Housing of a miniature air rotary actuator; 3,000 a year. Origin under the upright shaft, x along, y back, z up.

- Piston: 6 H8 bore at y 5.5, z 6.5, between x ±14.4, 0.7 MPa. Seal lips 6.2 across enter from one end.
- Covers: M8 x 0.5, 6.9 mm pilot with an O-ring that seals in a 7 mm bore, flush at x ±21.5, air in at x ±15.5.
- Shaft: 8.3 mm pinion from above; bearings 8 x 2.5 from z 1 and 9 x 3 from z 10, within 0.02 of position.
- Retainer: 20.3 x 1.5, flush at z 13.5; M2 screws on radius 7.6 at 90, -20 and 200 degrees.
- Stop bracket: M3 at (±8.1, 11.6); pushes back on an edge at y 8.
- Machine: M4 upright at (±15, -2), and in the front face (y -5.5) at x ±10, z 7. M3 ports in the back at x ±16.2, z 9.5. 4 mm round switches along the back, at most y 16.5.

The switches need a groove with a mouth narrower than itself, 4.3 mm round with a 3.6 mm opening, so I start from an extruded 6061-T6 profile and machine the rest. The back face lands at y 14.

The pinion needs a window into the bore, and the retainer's screw hole at 90 degrees breaks in too. A seal pushed through would catch on both. I undercut the bore to 6.4 over 7.4 mm, wider than the 6.2 lip, with 20 degree ramps.

The bore is reamed to 6.03; hard anodising closes it to 6 H8 and gives the seals a hard wall. All shaft features open upward on one axis: an 8 mm blind seat with a 0.5 mm shoulder, an 8.6 mm chamber, a 9 mm seat that lets the pinion through, and the retainer's pocket. The seats are gauged from the bore. I bore them to 8 H7 and 9 H7 and have both masked for the anodising, as the coat would close them by 0.025 and squeeze the thin bearing rings.

From each back port a 1 mm drilling reaches the cover. A recess 0.3 deep along the top ends at y 8 and gives the bracket its edge. The upright holes are counterbored from both faces.

The part in CadQuery (millimetres):

```python
"""Body."""

import math
import cadquery as cq

M2 = (2, 0.4)
M3 = (3, 0.5)
M4 = (4, 0.7)
M8_FINE = (8, 0.5)
DRILL_POINT = 140
LEAD_IN = 0.3
EDGE_BREAK = 0.2
BODY_L, BODY_W, BODY_H = 43, 19.5, 13.5
FRONT_Y = -5.5
BACK_Y = FRONT_Y + BODY_W
END_X = BODY_L / 2
BODY_CORNER_R, BODY_CHAMFER = 0.4, 0.3
RECESS_Y0, RECESS_Y1, RECESS_DEPTH = 1.9, 8, 0.3
SWITCH_D, SWITCH_MOUTH, SWITCH_Y, SWITCH_Z, SWITCH_LIP_R = 4.3, 3.6, 11.9, 3.2, 0.4  # slot for 4 mm round switches
MOUNT_X, MOUNT_Y, MOUNT_CBORE_D, MOUNT_CBORE_DEPTH = 15, -2, 5.8, 3.5  # M4, or an M3 cap screw passed through
SIDE_X, SIDE_Z, SIDE_DEPTH = 10, 7, 5  # M4 mounting holes in the front face
HOLDER_SCREW_X, HOLDER_SCREW_Y = 8.1, 11.6
HOLDER_TAP_DEPTH = 5.5
PORT_X, PORT_Z = 16.2, 9.5  # M3 x 0.5 air ports in the back face
PORT_DEPTH, PASSAGE_X, PASSAGE_D, PASSAGE_DEPTH = 3.8, 15.5, 1, 7.7
BORE_Y, BORE_Z = 5.5, 6.5
BORE_D, COAT_ALLOWANCE = 6, 0.03  # the hard anodise closes the reamed bore by 0.025, to 6 H8
REAMED_D = BORE_D + COAT_ALLOWANCE
BORE_LEAD_D = 6.4  # mouth of the 30 degree lead-in for the piston seals
UNDERCUT_D, UNDERCUT_L, RAMP_ANGLE = 6.4, 7.4, 20
RAMP_L = (UNDERCUT_D - REAMED_D) / 2 / math.tan(math.radians(RAMP_ANGLE))
COVER_BORE_D, COVER_L, COVER_TAP_DEPTH = 7, 7.1, 3.05  # a 30 degree lead-in runs from the thread's core to this bore
POCKET_D = 20.4
CHAMBER_D, FLOOR_Z, FLOOR_RELIEF_D = 8.6, 0.8, 7  # room for the pinion and under the shaft
RETAINER_TAP_DEPTH = 3.2  # the back hole opens into the undercut between the seals
LOWER_BEARING, LOWER_BEARING_Z = (5, 8, 2.5, 5.9), 1  # MR85ZZ
UPPER_BEARING, UPPER_BEARING_Z = (5, 9, 3, 6.2), 10  # MR95ZZ
SEAT_RUN_OUT = 0.1  # the upper seat ends below its ring, in a lead-in for the pinion
LOWER_SEAT_D, UPPER_SEAT_D = LOWER_BEARING[1], UPPER_BEARING[1]  # 8 H7 and 9 H7, both masked for the anodising
UPPER_SEAT_Z = UPPER_BEARING_Z - SEAT_RUN_OUT
CHAMBER_Z = LOWER_BEARING_Z + LOWER_BEARING[2]
RETAINER_T = 1.5
RETAINER_Z = BODY_H - RETAINER_T
RETAINER_SCREW_R, RETAINER_SCREW_ANGLES = 7.6, (90, -20, 200)
RETAINER_SCREWS = [(RETAINER_SCREW_R * math.cos(math.radians(a)), RETAINER_SCREW_R * math.sin(math.radians(a)))
                   for a in RETAINER_SCREW_ANGLES]
SIDES = (1, -1)


def core_d(thread):
    """Diameter of the tap drill."""
    return thread[0] - thread[1]


def drill_depth(thread, depth):
    """Full-diameter depth of the drilling under a blind thread."""
    return depth + 1.5 * thread[1] + 0.05


def point_h(d):
    """Height of a drill's point."""
    return d / 2 / math.tan(math.radians(DRILL_POINT / 2))


def cone_h(d):
    """Height of a 60 degree cone that is d across, for the lead-ins."""
    return d / 2 / math.tan(math.radians(30))


def mouth_d(thread):
    """Diameter of the chamfer at a tapped hole."""
    return thread[0] + thread[1] / 2


def turned(outline):
    """A solid of revolution about z from (radius, z) corners."""
    return cq.Workplane("XZ").polyline(outline).close().revolve(360, (0, 0), (0, 1))


def drilling(d, depth):
    """The room of a blind drilled hole, down from z = 0."""
    return turned([(0, 0), (d / 2, 0), (d / 2, -depth), (0, -depth - point_h(d))])


def tapping(thread, depth, flat=False):
    """The room of a blind tapped hole, down from z = 0: chamfer, thread and drilling."""
    r, core, mouth, deep = thread[0] / 2, core_d(thread) / 2, mouth_d(thread) / 2, drill_depth(thread, depth)
    return turned([(0, 0), (mouth, 0), (r, r - mouth), (r, -depth), (core, -depth), (core, -deep),
                   (0, -deep - (0 if flat else point_h(2 * core)))])


def body_section():
    """The extruded profile in (y, z), with the switch groove."""
    r, half = SWITCH_D / 2, SWITCH_MOUTH / 2
    neck_y = SWITCH_Y + math.sqrt(r**2 - half**2)
    lip_y = BACK_Y - SWITCH_LIP_R
    lip_mid = SWITCH_LIP_R * (1 - math.sqrt(0.5))
    return (
        cq.Workplane("YZ", origin=(-BODY_L, 0, 0))
        .moveTo(BACK_Y, SWITCH_Z + half + SWITCH_LIP_R)
        .threePointArc((BACK_Y - lip_mid, SWITCH_Z + half + lip_mid), (lip_y, SWITCH_Z + half))
        .lineTo(neck_y, SWITCH_Z + half)
        .threePointArc((SWITCH_Y - r, SWITCH_Z), (neck_y, SWITCH_Z - half))
        .lineTo(lip_y, SWITCH_Z - half)
        .threePointArc((BACK_Y - lip_mid, SWITCH_Z - half - lip_mid), (BACK_Y, SWITCH_Z - half - SWITCH_LIP_R))
        .lineTo(BACK_Y, 0)
        .lineTo(FRONT_Y, 0)
        .lineTo(FRONT_Y, BODY_H)
        .lineTo(BACK_Y, BODY_H)
        .close()
    )


lower_r, upper_r = LOWER_SEAT_D / 2, UPPER_SEAT_D / 2
shaft_room = turned([
    (0, FLOOR_Z), (FLOOR_RELIEF_D / 2, FLOOR_Z), (FLOOR_RELIEF_D / 2, LOWER_BEARING_Z), (lower_r, LOWER_BEARING_Z),
    (lower_r, CHAMBER_Z - EDGE_BREAK), (lower_r + EDGE_BREAK, CHAMBER_Z), (CHAMBER_D / 2, CHAMBER_Z),
    (CHAMBER_D / 2, UPPER_SEAT_Z - (upper_r - CHAMBER_D / 2)), (upper_r, UPPER_SEAT_Z), (upper_r, RETAINER_Z - LEAD_IN),
    (upper_r + LEAD_IN, RETAINER_Z), (POCKET_D / 2, RETAINER_Z), (POCKET_D / 2, BODY_H - EDGE_BREAK),
    (POCKET_D / 2 + EDGE_BREAK, BODY_H), (0, BODY_H)])
thread_r, core_r, core_depth = M8_FINE[0] / 2, core_d(M8_FINE) / 2, drill_depth(M8_FINE, COVER_TAP_DEPTH)
cover_seat = [
    (0, 0), (thread_r + EDGE_BREAK, 0), (thread_r, -EDGE_BREAK), (thread_r, -COVER_TAP_DEPTH),
    (core_r, -COVER_TAP_DEPTH), (core_r, -core_depth),
    (COVER_BORE_D / 2, -core_depth - cone_h(core_d(M8_FINE) - COVER_BORE_D)), (COVER_BORE_D / 2, -COVER_L),
    (BORE_LEAD_D / 2, -COVER_L), (REAMED_D / 2, -COVER_L - cone_h(BORE_LEAD_D - REAMED_D))]
half_undercut = [(REAMED_D / 2, UNDERCUT_L / 2 + RAMP_L), (UNDERCUT_D / 2, UNDERCUT_L / 2)]
half_bore = [(r, END_X + z) for r, z in cover_seat] + half_undercut
bore_room = turned(half_bore + [(r, -z) for r, z in reversed(half_bore)])
cbore_r, cbore_z, screw_r, mouth_r = MOUNT_CBORE_D / 2, BODY_H / 2 - MOUNT_CBORE_DEPTH, M4[0] / 2, mouth_d(M4) / 2
upper_half = [(0, BODY_H / 2), (cbore_r + EDGE_BREAK, BODY_H / 2), (cbore_r, BODY_H / 2 - EDGE_BREAK),
              (cbore_r, cbore_z), (mouth_r, cbore_z), (screw_r, cbore_z + screw_r - mouth_r)]
mount_room = turned(upper_half + [(r, -z) for r, z in reversed(upper_half)])
retainer_tap, holder_tap = tapping(M2, RETAINER_TAP_DEPTH), tapping(M3, HOLDER_TAP_DEPTH)
side_tap = tapping(M4, SIDE_DEPTH).rotate((0, 0, 0), (1, 0, 0), 90)
port = tapping(M3, PORT_DEPTH, flat=True).rotate((0, 0, 0), (1, 0, 0), -90)
passage = drilling(PASSAGE_D, PASSAGE_DEPTH).rotate((0, 0, 0), (1, 0, 0), -90)

# faced and chamfered length of the profile
body = (
    cq.Workplane("YZ", origin=(-END_X, FRONT_Y + BODY_W / 2, BODY_H / 2))
    .placeSketch(cq.Sketch().rect(BODY_W, BODY_H).vertices().fillet(BODY_CORNER_R))
    .extrude(BODY_L)
    .faces("<X or >X").edges().chamfer(BODY_CHAMFER)
    .intersect(body_section().extrude(2 * BODY_L))
)
# recess along the top
recess = cq.Workplane("XY").box(BODY_L, RECESS_Y1 - RECESS_Y0, RECESS_DEPTH, centered=(True, False, False))
body = body.cut(recess.translate((0, RECESS_Y0, BODY_H - RECESS_DEPTH)))
# retainer pocket, bearing seats and pinion chamber
body = body.cut(shaft_room)
for x, y in RETAINER_SCREWS:
    body = body.cut(retainer_tap.translate((x, y, RETAINER_Z)))
# cylinder bore, with a cover seat at each end and an undercut along the pinion window
body = body.cut(bore_room.rotate((0, 0, 0), (0, 1, 0), 90).translate((0, BORE_Y, BORE_Z)))
# side ports
for s in SIDES:
    body = body.cut(port.translate((s * PORT_X, BACK_Y, PORT_Z)))
    body = body.cut(passage.translate((s * PASSAGE_X, BACK_Y, PORT_Z)))
# mounting holes and the stop bracket's holes
for s in SIDES:
    body = body.cut(mount_room.translate((s * MOUNT_X, MOUNT_Y, BODY_H / 2)))
    body = body.cut(side_tap.translate((s * SIDE_X, FRONT_Y, SIDE_Z)))
    body = body.cut(holder_tap.translate((s * HOLDER_SCREW_X, HOLDER_SCREW_Y, BODY_H)))

result = body
```
